In this wing a removable joiner tube slides in a carbon sleeve, and the sleeve has to pass its load to the spar's web. You are designing the link between the two.

Datum is the sleeve's axis. The sleeve is 22 mm outside. The web's flat face is parallel to it, 12.5 mm behind the axis, and covers at least 12 mm above and below it. Two links sit on each sleeve, about 226 mm apart, and at 4 g the joiner bends the wing root with 80 N m. So each link carries about 350 N, up or down, from the sleeve to the web. At the tighter place there are 74 mm free between ribs along the sleeve.

Four per aircraft make 400 a year. It stays inside the closed wing for life.

350 N has to cross from a round tube to a flat web, and the gap between them is only 1.5 mm at its narrowest. A block hollowed to the sleeve's shape fills that gap and gives both sides a broad glue face.

The hollow has a radius of 11.1 mm, 0.1 mm more than the sleeve, for adhesive. The back is flat and stops 0.05 mm short of the web. The block is 16 mm tall, so it stays on the web, and 60 mm long, so it fits between the ribs. It is about 1.35 mm thick behind the tube and 4.8 mm at its upper and lower edges.

The flat face has 60 × 16 = 960 mm², so the shear in the glue is 350 / 960 = 0.36 MPa, and the curved face is slightly larger.

PA12, powder printed, gives the hollow directly. It is left unpainted, because both working faces are bonded.

CAD program (CadQuery, mm):

```python
"""Sleeve saddle. Bonded between the main sleeve and the spar's web, which it hands the joiner's load to."""

import math

import cadquery as cq

PLY = 3
GLUE = 0.1  # bond line
SPAR_Y = 14
MAIN_JOINER = (0, 306.5, 20, 995)  # y, z, diameter, length; each joiner has 2.5 of room at both ends
SLEEVE_WALL = 1
SADDLE_L = 60
SADDLE_H = 16

web_y = SPAR_Y - PLY / 2 - GLUE / 2
seat_r = MAIN_JOINER[2] / 2 + SLEEVE_WALL + GLUE
edge_y = math.sqrt(seat_r**2 - (SADDLE_H / 2) ** 2)  # where the seat meets the saddle's top and bottom

saddle = (
    cq.Workplane("YZ")
    .moveTo(edge_y, -SADDLE_H / 2)
    .lineTo(web_y, -SADDLE_H / 2)
    .lineTo(web_y, SADDLE_H / 2)
    .lineTo(edge_y, SADDLE_H / 2)
    .threePointArc((seat_r, 0), (edge_y, -SADDLE_H / 2))
    .close()
    .extrude(SADDLE_L / 2, both=True)
)

result = saddle
```
